Design the arm that links the roll motor of a small drone gimbal to the camera's pitch motor, for 200 gimbals a year that fly in rain. From the camera's centre, where both axes cross, the roll motor's face lies 22 mm behind and the pitch motor's outer face 18 mm to the right, seen from the front. The roll motor is 24 mm across and 12 mm long, with M2 threads 7 mm off its axis; the pitch motor is 18 mm across, with threads at 5.5 mm. Leads run from one 4 mm hollow shaft to the other. The camera drum, 24.8 mm across, ends 14 mm to the right. It carries a lug 2.8 mm long, at 9.7 to 11 mm radius and 16 degrees wide, straight below its axis when level, which must stop pitch at 92 degrees down and 32 up. Behind the roll motor, on the right, fixed ears 3 mm thick, at 9 to 16.4 mm radius, begin 40 degrees either side of level, for stops at ±32. Camera and pitch motor weigh 30 g, or 7 N in a hard landing.

The arm goes round one rear corner of the camera: a 20 mm disc, 3 mm thick, on the roll motor, and a shallow cup round the pitch motor. The bar between them is 9 mm high and 4 mm thick beside the camera. Behind the camera it is 3 mm thick, and there the landing load twists it: 7 N x 22 mm / (0.27 x 9 x 3² mm³) = 7 MPa. The leads' window weakens the bar more: it leaves two strips 2.7 mm high, 4 mm thick and 6.6 mm long, with 6.3 mm between their middles. The load hangs 18.5 mm to their side and pushes them opposite ways with 7 N x 18.5 mm / 6.3 mm = 20.6 N, which bends each with 20.6 N x 3.3 mm / (2.7 x 4² / 6 mm³) = 9.4 MPa. Bending up and down adds 4 MPa, and the sum of 13 MPa is still low for PA12.

Printing in PA12 suits the stops and the lead's path, which would need several set-ups on a mill. The cup has the drum's diameter and stands 0.6 mm off its end. An arc of 140 degrees is sunk in its wall; the drum's 16 degree lug travels 124 degrees in it, the full pitch range.

A finger 16 degrees wide reaches back past the roll motor with 0.8 mm of clearance and meets the ears at ±32 degrees.

A window 3.6 mm high through the bar, and a groove along its outside, take the leads from shaft to shaft. The groove is open to rain, which would run into the cup's 4 mm hole, and through the pitch motor's hollow shaft into the camera. Once the leads are in, that hole is therefore filled round them with soft silicone, flush with the outside and no deeper than the cup's 2.5 mm floor, so that none reaches the turning shaft. A neutral-curing paste of the alkoxy kind stays where it is put and doesn't corrode copper, as the oxime kind can. It has to be cut out when the pitch motor is changed.

The part in FreeCAD (millimetres):

```python
"""Roll arm. Its origin is the middle of the camera; its cup holds the pitch motor."""

import FreeCAD as App
import Part
from FreeCAD import Vector

CAMERA_Y = -182
CLEAR = {1.6: 1.8, 2: 2.4, 2.5: 2.9, 3: 3.4, 4: 4.5}
PAN_MOTOR, TILT_MOTOR = (24, 12, 7), (18, 10, 5.5)  # diameter, length, bolt radius
HOLLOW_D, ARM_T, ARM_W, ROLL_Y = 4, 3, 9, -148
DRUM_R = 12.4
DRUM_X = (-21, 14)
DRUM_FLOOR_X = 8
TILT_X = 20.5
PITCH_RANGE = (-92, 32)
STOP_R = (12.8, 16.4)
STOP_HALF = 8
PITCH_STOP = (9.7, 11, 2.8)


def rod(d, start, way, length):
    return Part.makeCylinder(d / 2, length, Vector(*start), Vector(*way))


def block(x, y, z):
    return Part.makeBox(x[1] - x[0], y[1] - y[0], z[1] - z[0], Vector(x[0], y[0], z[0]))


def sector(radii, angles, z):
    """Part of a ring about Z."""
    base, up, height = Vector(0, 0, z[0]), Vector(0, 0, 1), z[1] - z[0]
    wedge = Part.makeCylinder(radii[1], height, base, up, angles[1] - angles[0])
    ring = wedge.cut(Part.makeCylinder(radii[0], height, base, up))
    return ring.rotated(Vector(0, 0, 0), up, angles[0])


PITCH_PLANE = App.Placement(Vector(0, 0, 0), App.Rotation(Vector(0, 0, -1), Vector(0, -1, 0), Vector(-1, 0, 0), "ZXY"))
ROLL_ARM_Y = ROLL_Y - PAN_MOTOR[1]
TILT_FACE_X = DRUM_FLOOR_X + TILT_MOTOR[1]

back, cup = ROLL_ARM_Y - CAMERA_Y, DRUM_X[1] + 0.6

drum = rod(2 * DRUM_R, (cup, 0, 0), (1, 0, 0), TILT_X - cup)
disc = rod(20, (0, back, 0), (0, -1, 0), ARM_T)

plan = [(0, back), (0, back - ARM_T), (TILT_X - 4, back - ARM_T), (TILT_X - 4, 0), (TILT_X, 0), (TILT_X, back)]
profile = Part.makePolygon([Vector(x, y, -ARM_W / 2) for x, y in plan + plan[:1]])
arm = Part.Face(profile).extrude(Vector(0, 0, ARM_W))
bends = [e for e in arm.Edges if abs(e.CenterOfMass.z) < 0.01 and e.CenterOfMass.x > 10 and e.CenterOfMass.y > 10]
arm = arm.makeFillet(4, bends)

# the roll stop's finger
finger = sector(STOP_R, (-STOP_HALF, STOP_HALF), (-1, PAN_MOTOR[1] + ARM_T))
finger = finger.transformed(App.Placement(Vector(0, back, 0), App.Rotation(Vector(1, 0, 0), -90)).toMatrix())

part = drum.multiFuse([disc, arm, finger]).removeSplitter()

part = part.cut(rod(TILT_MOTOR[0] + 1, (cup, 0, 0), (1, 0, 0), TILT_FACE_X - cup))

pitch_slot = sector(
    (8, PITCH_STOP[1] + 0.3),
    (PITCH_RANGE[0] - STOP_HALF, PITCH_RANGE[1] + STOP_HALF),
    (-DRUM_X[1] - PITCH_STOP[2] - 0.4, -DRUM_X[1]),
)
part = part.cut(pitch_slot.transformed(PITCH_PLANE.toMatrix()))

# cable way
part = part.cut(block((12, 22), (back - ARM_T - 7, back - ARM_T - 0.4), (-1.8, 1.8)))
part = part.cut(block((TILT_X - 1.6, 22), (0, back - ARM_T - 1), (-1.8, 1.8)))

for z, d in ((0, HOLLOW_D), (PAN_MOTOR[2], CLEAR[2]), (-PAN_MOTOR[2], CLEAR[2])):
    part = part.cut(rod(d, (0, back, z), (0, -1, 0), ARM_T))

# the middle one is sealed round the leads with silicone
for z, d in ((0, HOLLOW_D), (TILT_MOTOR[2], CLEAR[2]), (-TILT_MOTOR[2], CLEAR[2])):
    part = part.cut(rod(d, (cup, 0, z), (1, 0, 0), 10))

for s in (1, -1):
    part = part.cut(rod(4.4, (TILT_X - 1, 0, s * TILT_MOTOR[2]), (1, 0, 0), 2))

result = part.removeSplitter()
Part.show(result)
```
